Front half of a current transformer's case; 20,000 a year. Datum: window centre at mid-depth, y up, z forward; mm.
- Bars: three 100 × 10, 10 apart, 0.5 to 3 play on width. No joint may face them; 14 creepage to the coil.
- Rear half: meets at z = 0, joined for good; its sleeve can lap the last 13 of a tunnel.
- Feet: body 130 × 140, face z = 25; corner L-slots 2.1 wide at the face (0.5° draft allowed), 2 inside the outline, legs 10, 10 deep; upright leg to 36.5, 2 deep.
- Coil: eye 107 × 100.2, outside 124.6 × 117.8, z to 21.
- Terminal plates: 24 × 14.4 × 1.2, centred x = ±18.8, top y = 79.3. Inward they reach x = ±8.5 at z = 0, where the leaf rests at 90°; in this half the right one's contact tongue goes on to x = 3.7 at z = 8.5 to 12, and the left one's solder tag hangs at x = -8.6 to -7.4, down to y = 70.9. M5 screws at z = 6, heads 9.5; nuts 12 × 10 × 5 below; 2 N m. Ferrules 3.2 enter from the front, 1 mm forks from the sides.
- Pivot, x = z = 0: Ø11.5 at y = 84 to 86, Ø3.5 at 75.5 to 77.2. Sprung noses at radius 10.4 rise to 84.7 and need holding at 0° and 90°.
- Contact leaf: sweeps radius 10 at y = 79.3; insulated at 0°.
- Cover: 60 × 30.5, skirts 1.3 thick at both ends, front left and rear right, down to y = 81.3, turns 90° anticlockwise from above to open; seal wire at x = ±26.1, y = 83.8.

The shell has to insulate, locate and latch, so I mould it in flame-retardant polycarbonate with 2 mm walls. It pulls along the window's axis. Every pocket opens to the seam, so the mould needs no slides.

This half carries the whole window tunnel, about 1.7 mm thick. Its last 12.7 mm steps down to a lip of about 1 mm for the rear sleeve to lap. Lip end, lap and shoulder add up to 14.6 mm of creepage without counting the weld. A 0.9 mm tongue with a pointed edge melts into the other half.

The terminals sit in a raised housing, 56.5 × 30.5 × 16 mm. Pocket walls 12.4 mm apart stop the nuts turning, and shoulders beside the 8 mm screw openings keep the 9.5 mm heads in. Wire entries are offset 0.7 mm outward of the screws, which leaves a 3.3 mm lane for the ferrule.

Grooves 0.9 mm deep under the roof catch the pivot's noses. A plastic track carries the leaf when closed. The housing's top is cut back where the cover's skirts swing.

The model, in build123d:

```python
"""Front shell."""

from functools import cache
from math import radians, tan
from build123d import *

WIDTH, HEIGHT, DEPTH, CORNER_R, EDGE_R = 130, 140, 50, 2, 0.8
DRAFT, WINDOW_DRAFT, POCKET_DRAFT = 1, 0.75, 0.5
SEAM = 0.15  # each rim is drawn this far off the middle, as it stands before the weld closes the seam
WALL, THIN_WALL = 2, 1.5
TONGUE = 0.9
TONGUE_H = 1.5
HOUSING_TONGUE = (-1, 7)
DIRECTOR = 0.35  # height of the pointed edges that melt in welding
PLAY, RUN_PLAY = 0.1, 0.25
WINDOW_W, WINDOW_H, WINDOW_R = 102.5, 59, 0.8  # CT window for up to three bars 100 x 10
TUNNEL, GROOVE_W, GROOVE_D = 1.7, 2, 1
LAP, LIP = 13, 0.5  # the tunnel ends in a thin lip inside the rear shell's sleeve: over 14 mm of creepage even without their weld
SLOT_W, FOOT_SLOT, ADAPTER_SLOT = 2.1, 10, 36.5  # corner slots for the plug-in feet and rail adapter, which are supplied loose
FOOT_SLOT_D, ADAPTER_SLOT_D = 10, 2
PIP_D, PIP_H, PIP_X, PIP_Y, PIP_PITCH_X, PIP_PITCH_Y = 2, 0.4, 59, 37, 30, 18  # marks for centring the bars
FIELD_W, FIELD_H, FIELD_Y, FIELD_D = 18, 7.5, -51, 0.3  # field for the polarity mark
DIMPLE_D, DIMPLE_Y, GATE_D = 4.5, -45.5, 2  # dimple round the gate's stub
FACE = DEPTH / 2
FLOOR = FACE - WALL
BACKING = FLOOR - THIN_WALL
ROOM_W, ROOM_H = WIDTH - 2 * WALL, HEIGHT - 2 * WALL
CORNER_SLOTS = ((FOOT_SLOT, FOOT_SLOT_D), (ADAPTER_SLOT, ADAPTER_SLOT_D))
HOUSING_W, HOUSING_D, HOUSING_H, HOUSING_R = 56.5, 30.5, 16, 1
RECESS_X, RECESS_LEVELS, RECESS_D = 13.3, (2.8, 9.2), 1.3
ENTRY_X, ENTRY_W, ENTRY_LEVELS, ENTRY_DRAFT = 19.5, 10.5, (4.2, 8.3), 3  # for wires to 4 mm2; the roof lies above the clamping face
TERMINAL_X = 18.8  # inward of the entries, so that a ferrule of 3.2 passes straight beside the thread
NAME_X, NAME_W = 7.5, 9  # fields for the terminals' letters
SEAL_D, SEAL_X, SEAL_LEVEL = 1.8, 26.1, 13.8  # for a sealing wire
GLIDE_X, GLIDE_L, GLIDE_W, GLIDE_H = 12.5, 14.5, 3, 0.15  # rib that steadies the cover when a hand presses on it
LEDGE, SWING_R, REBATE_R = 11, 28.4, 20.3  # cut back where the cover's skirts swing
OPENING_W, OPENING_FLARE, SHOULDER = 8, 8, 1.2  # screw openings
FORK_TOP = 11.2  # side slot for a long-necked M5 fork lug with its barrel down
POCKET_W, POCKET_D, POCKET_FLOOR, FLARE = 12.4, 11.4, -1.5, 0.4
HEAD_ROOM_W, HEAD_ROOM = 10, 14.2  # an undone screw runs out of thread before it meets the roof, with its pilot still in the nut
CHAMBER_W, SHELF_TOP, SHELF_T, TRACK_R, LEAD_IN = 25.2, 7.2, 1.7, 8, 3.5
DETENT_W, DETENT_D, DETENT_RAMP = 0.65, 0.9, 40  # grooves under the roof that hold the cover shut and open
FRONT = HOUSING_D / 2
ROOF = HOUSING_H - WALL
PLATE_T = 1.2
PLATE_L = 24
PLATE_W = 14.4
PLATE_TOP = 9.3
CONTACT_X = 3.7
TAG_X = 9
TAG_R = 1.2
SCREW_Y = 6
PLATE_LEVEL = PLATE_TOP - PLATE_T
PARTITION_X = TERMINAL_X - TAG_X  # from here to the pocket stands the wall that takes the screws' torque
TAG_FACE = PARTITION_X - TAG_R - PLATE_T
SKIRT_T = 1.3
JOURNAL_D = 11.5
SPIGOT_D = 3.5
EYE_H = 104
CORE_T = 5
CORE_WRAP, WINDING_T, OUTER_WRAP = 0.3, 1.4, 0.2
COIL_RIB_X, COIL_RIB_END, COIL_PLAY = 30, 4, 0.5
COIL_BUILD = CORE_WRAP + WINDING_T + OUTER_WRAP
COIL_TOP = EYE_H / 2 + CORE_T + COIL_BUILD
UPWARD = (Align.CENTER, Align.MIN)
DOWNWARD = (Align.CENTER, Align.MAX)
STANDING = (Align.CENTER, Align.CENTER, Align.MIN)


def on_housing(z, level=0):
    """A plane parallel to the seam, with its origin at a level of the housing."""
    return Plane((0, HEIGHT / 2 + level, z))


def from_above(level):
    """A plane across the housing that looks down into it."""
    return Plane.XZ.offset(-HEIGHT / 2 - level)


def corner_shapes(length, wall=0):
    """An L in each corner, with a side leg of this length; with a wall, the boss behind it."""
    with BuildSketch() as shapes:
        with Locations((ROOM_W / 2 + wall / 2, ROOM_H / 2 + wall / 2)):
            Rectangle(FOOT_SLOT + 1.5 * wall, SLOT_W + 1.5 * wall, align=Align.MAX)
            Rectangle(SLOT_W + 1.5 * wall, length + 1.5 * wall, align=Align.MAX)
        mirror(about=Plane.YZ)
        mirror(about=Plane.XZ)
    return shapes.sketch


def window_outline(grow=0):
    return RectangleRounded(WINDOW_W + 2 * grow, WINDOW_H + 2 * grow, WINDOW_R + grow / 4, mode=Mode.PRIVATE)


def tongue_outline(grow=0):
    """Along the inner half of the wall, and up both walls of each terminal pocket."""
    low, high = HOUSING_TONGUE
    with BuildSketch() as outline:
        RectangleRounded(ROOM_W + 2 * (TONGUE + grow), ROOM_H + 2 * (TONGUE + grow), TONGUE + grow)
        Rectangle(ROOM_W - 2 * grow, ROOM_H - 2 * grow, mode=Mode.SUBTRACT)
        with Locations((0, HEIGHT / 2)):
            Rectangle(HOUSING_W - 2 * grow, 4 * WALL, mode=Mode.SUBTRACT)
        with Locations((0, (HEIGHT + low + high) / 2)):
            for span in (PARTITION_X + TERMINAL_X - POCKET_W / 2, TERMINAL_X + (POCKET_W + HOUSING_W) / 2):
                with GridLocations(span, 0, 2, 1):
                    Rectangle(TONGUE + 2 * grow, high - low + 2 * grow)
    return outline.sketch


@cache
def shell_outside():
    """Either shell before it is hollowed and gets its window."""
    with BuildPart() as body:
        with BuildSketch(on_housing(SEAM)):
            RectangleRounded(HOUSING_W, 2 * HOUSING_H, HOUSING_R)
        extrude(amount=FRONT - SEAM, taper=DRAFT)
        fillet(body.faces().sort_by(Axis.Z)[-1].edges(), HOUSING_R / 2)
        with BuildSketch(Plane.XY.offset(SEAM)):
            RectangleRounded(WIDTH, HEIGHT, CORNER_R)
        extrude(amount=FACE - SEAM, taper=DRAFT)
        fillet(body.faces().sort_by(Axis.Z)[-1].edges(), EDGE_R)

        # Face: groove round the window, corner slots, centring pips, mark field and gate
        face = Plane.XY.offset(FACE)
        with BuildSketch(face):
            add(window_outline(TUNNEL + GROOVE_W))
            add(window_outline(TUNNEL), mode=Mode.SUBTRACT)
        extrude(amount=-GROOVE_D, mode=Mode.SUBTRACT)
        for length, depth in CORNER_SLOTS:
            with BuildSketch(face):
                add(corner_shapes(length))
            extrude(amount=-depth, taper=POCKET_DRAFT, mode=Mode.SUBTRACT)
        for grid in ((PIP_PITCH_X, 2 * PIP_Y, 3, 2), (2 * PIP_X, PIP_PITCH_Y, 2, 3)):
            with Locations(face), GridLocations(*grid):
                Cone(PIP_D / 2, PIP_D / 4, PIP_H, align=STANDING)
        with BuildSketch(face):
            with Locations((0, FIELD_Y)):
                Rectangle(FIELD_W, FIELD_H)
            with Locations((0, DIMPLE_Y)):
                Circle(DIMPLE_D / 2)
        extrude(amount=-FIELD_D, mode=Mode.SUBTRACT)
        with Locations((0, DIMPLE_Y, FACE - FIELD_D)):
            Cylinder(GATE_D / 2, FIELD_D + PIP_H, align=STANDING)

        # Housing: recesses, letter fields, wire entries, seal holes and glide rib
        low, high = RECESS_LEVELS
        with BuildSketch(on_housing(FRONT, low)):
            with Locations((RECESS_X, 0)):
                Rectangle(HOUSING_W / 2, high - low, align=Align.MIN)
            mirror(about=Plane.YZ)
        extrude(amount=-RECESS_D, taper=DRAFT, mode=Mode.SUBTRACT)
        with BuildSketch(on_housing(FRONT, low)):
            with GridLocations(2 * NAME_X, 0, 2, 1):
                Rectangle(NAME_W, high - low, align=UPWARD)
        extrude(amount=-FIELD_D, mode=Mode.SUBTRACT)
        low, high = ENTRY_LEVELS
        with BuildSketch(on_housing(FRONT - RECESS_D, low)):
            with GridLocations(2 * ENTRY_X, 0, 2, 1):
                Rectangle(ENTRY_W, high - low, align=UPWARD)
        extrude(amount=POCKET_D + RECESS_D - FRONT, taper=ENTRY_DRAFT, mode=Mode.SUBTRACT)
        with BuildSketch(on_housing(FRONT, SEAL_LEVEL)):
            with GridLocations(2 * SEAL_X, 0, 2, 1):
                Circle(SEAL_D / 2)
        extrude(amount=-FRONT, taper=POCKET_DRAFT, mode=Mode.SUBTRACT)
        with BuildSketch(on_housing(SEAM, HOUSING_H + GLIDE_H)):
            with Locations((GLIDE_X, 0)):
                Rectangle(GLIDE_W, 1, align=DOWNWARD)
        extrude(amount=GLIDE_L - SEAM, taper=POCKET_DRAFT)

        # Room for the cover's skirts; the rebate's wall is the closing stop
        with BuildSketch(Plane((0, HEIGHT / 2 + LEDGE, 0), x_dir=(1, 0, 0), z_dir=(0, 1, tan(radians(DRAFT))))):
            Rectangle(HOUSING_W, HOUSING_D, align=Align.MAX)
            with BuildSketch(mode=Mode.SUBTRACT):
                Circle(SWING_R)
                Rectangle(2 * SWING_R, 2 * (FRONT - SKIRT_T - PLAY), mode=Mode.INTERSECT)
                Circle(REBATE_R)
        extrude(amount=HOUSING_H, dir=(0, 1, 0), mode=Mode.SUBTRACT)
    return body.part


@cache
def shell_rooms():
    # What is hollow in either shell
    with BuildPart() as rooms:
        with BuildSketch(Plane.XY.offset(SEAM)):
            Rectangle(ROOM_W, ROOM_H)
        extrude(amount=FLOOR - SEAM, taper=POCKET_DRAFT)

        # Plastic stays behind the slots and the window's groove, and as ribs that centre the coil
        floor = Plane.XY.offset(FLOOR)
        for length, depth in CORNER_SLOTS:
            with BuildSketch(floor):
                add(corner_shapes(length, THIN_WALL))
            extrude(amount=WALL - depth - THIN_WALL, taper=POCKET_DRAFT, mode=Mode.SUBTRACT)
        with BuildSketch(floor):
            add(window_outline(TUNNEL + GROOVE_W + THIN_WALL))
        extrude(amount=BACKING - FLOOR, taper=DRAFT, mode=Mode.SUBTRACT)
        with BuildSketch(floor):
            with GridLocations(2 * COIL_RIB_X, HEIGHT / 2 + COIL_TOP + COIL_PLAY, 2, 2):
                Rectangle(THIN_WALL, HEIGHT / 2 - COIL_TOP - COIL_PLAY)
        extrude(amount=COIL_RIB_END - FLOOR, taper=POCKET_DRAFT, mode=Mode.SUBTRACT)

        # A tray closes each terminal pocket from below
        with BuildSketch(on_housing(FLOOR)):
            with GridLocations(2 * TERMINAL_X, 0, 2, 1):
                Rectangle(POCKET_W + 2 * WALL, THIN_WALL - POCKET_FLOOR, align=DOWNWARD)
        extrude(amount=SEAM - FLOOR, taper=POCKET_DRAFT, mode=Mode.SUBTRACT)

        # Bridge chamber, the shelf for the pivot's pin, and the bridge's track with its lead-in
        back = FRONT - WALL
        with BuildSketch(on_housing(SEAM, ROOF)):
            Rectangle(2 * PARTITION_X, HOUSING_H + WALL, align=DOWNWARD)
            Rectangle(CHAMBER_W, ROOF - PLATE_LEVEL + PLAY, align=DOWNWARD)
        extrude(amount=back - SEAM, taper=POCKET_DRAFT)
        with BuildSketch(on_housing(back, SHELF_TOP)):
            Rectangle(2 * (TAG_FACE - RUN_PLAY), SHELF_T, align=DOWNWARD)
        extrude(amount=SEAM - back, taper=POCKET_DRAFT, mode=Mode.SUBTRACT)
        with BuildSketch(on_housing(back, PLATE_TOP)):
            Rectangle(2 * (CONTACT_X - RUN_PLAY), PLATE_TOP - SHELF_TOP + SHELF_T / 2, align=DOWNWARD)
        extrude(amount=TRACK_R - LEAD_IN - back, taper=POCKET_DRAFT, mode=Mode.SUBTRACT)
        with BuildSketch(Plane.YZ):
            with Locations((HEIGHT / 2 + PLATE_TOP, TRACK_R)):
                Polygon((0, 0), (SHELF_TOP - PLATE_TOP, -LEAD_IN), (0, -LEAD_IN), align=None)
        extrude(amount=CONTACT_X, both=True)

        # Detent grooves: one from the seam to the back, one along the seam
        mouth = DETENT_W + 4 * DETENT_D / tan(radians(DETENT_RAMP))
        with BuildSketch(on_housing(SEAM, ROOF)):
            groove = Trapezoid(mouth, 2 * DETENT_D, DETENT_RAMP)
        extrude(amount=back - SEAM, taper=POCKET_DRAFT)
        with BuildSketch(Plane((0, HEIGHT / 2 + ROOF, 0), x_dir=(0, 0, -1), z_dir=(1, 0, 0))):
            add(groove)
        extrude(amount=CHAMBER_W / 2 - RUN_PLAY, both=True)

        # Terminal pockets: for the nuts, the plate with its flared mouth, and a fork lug
        edge = TERMINAL_X + PLATE_W / 2 + RUN_PLAY
        for inner, outer, low, high, depth, draft in (
            (TERMINAL_X - POCKET_W / 2, TERMINAL_X + POCKET_W / 2, POCKET_FLOOR, PLATE_LEVEL + PLATE_T / 2, POCKET_D, POCKET_DRAFT),
            (PARTITION_X, edge, PLATE_LEVEL - PLAY, PLATE_TOP + 1.5 * PLAY, PLATE_L / 2 + RUN_PLAY, POCKET_DRAFT),
            (PARTITION_X - WALL, edge + FLARE, PLATE_LEVEL - PLAY - FLARE, PLATE_TOP + PLAY + FLARE, SEAM + 3 * FLARE, 25),
            (TERMINAL_X, HOUSING_W, PLATE_TOP - 2 * PLAY, FORK_TOP, POCKET_D - RUN_PLAY, POCKET_DRAFT),
        ):
            with BuildSketch(on_housing(SEAM, low)):
                with Locations((inner, 0)):
                    Rectangle(outer - inner, high - low, align=Align.MIN)
                mirror(about=Plane.YZ)
            extrude(amount=depth - SEAM, taper=draft)

        # Room for the screws' heads, under shoulders that keep them captive
        with BuildSketch(on_housing(SEAM, HEAD_ROOM)) as heads:
            with GridLocations(2 * TERMINAL_X, 0, 2, 1):
                Rectangle(HEAD_ROOM_W, HEAD_ROOM - PLATE_LEVEL, align=DOWNWARD)
            chamfer(heads.vertices().group_by(Axis.Y)[-1], SHOULDER)
        extrude(amount=POCKET_D - RUN_PLAY - SEAM, taper=POCKET_DRAFT)

        # Screw openings and the pivot's two half bearings
        with BuildSketch(from_above(HOUSING_H)):
            with GridLocations(2 * TERMINAL_X, 0, 2, 1):
                SlotCenterToCenter(2 * SCREW_Y, OPENING_W, rotation=90)
        extrude(amount=HOUSING_H - FORK_TOP, taper=OPENING_FLARE)
        for diameter, level in ((JOURNAL_D, HOUSING_H), (SPIGOT_D, PLATE_LEVEL)):
            with BuildSketch(from_above(level)):
                with Locations((0, SEAM)):
                    Circle((diameter + RUN_PLAY) / 2)
            extrude(amount=2 * WALL)
    return rooms.part


@cache
def window():
    with BuildPart() as bore:
        with BuildSketch(Plane.XY.offset(FACE)):
            add(window_outline())
        extrude(amount=2 * SEAM - DEPTH, taper=WINDOW_DRAFT)
    return bore.part


@cache
def make_front_shell():
    """Carries the whole tunnel, so that no seam faces the bars."""
    with BuildPart() as shell:
        add(shell_outside())
        add(shell_rooms(), mode=Mode.SUBTRACT)
        for grow, start, end in ((TUNNEL, FLOOR, LAP - FACE), (LIP, LAP - FACE, 2 * SEAM - FACE)):
            with BuildSketch(Plane.XY.offset(start)):
                add(window_outline(grow))
            extrude(amount=end - start, taper=POCKET_DRAFT)
        add(window(), mode=Mode.SUBTRACT)
        with BuildSketch(Plane.XY.offset(SEAM)):
            add(tongue_outline())
        extrude(amount=-SEAM - TONGUE_H)
        chamfer(shell.edges().filter_by_position(Axis.Z, -TONGUE_H - PLAY, PLAY - TONGUE_H), DIRECTOR)
    return shell.part


result = make_front_shell()
```
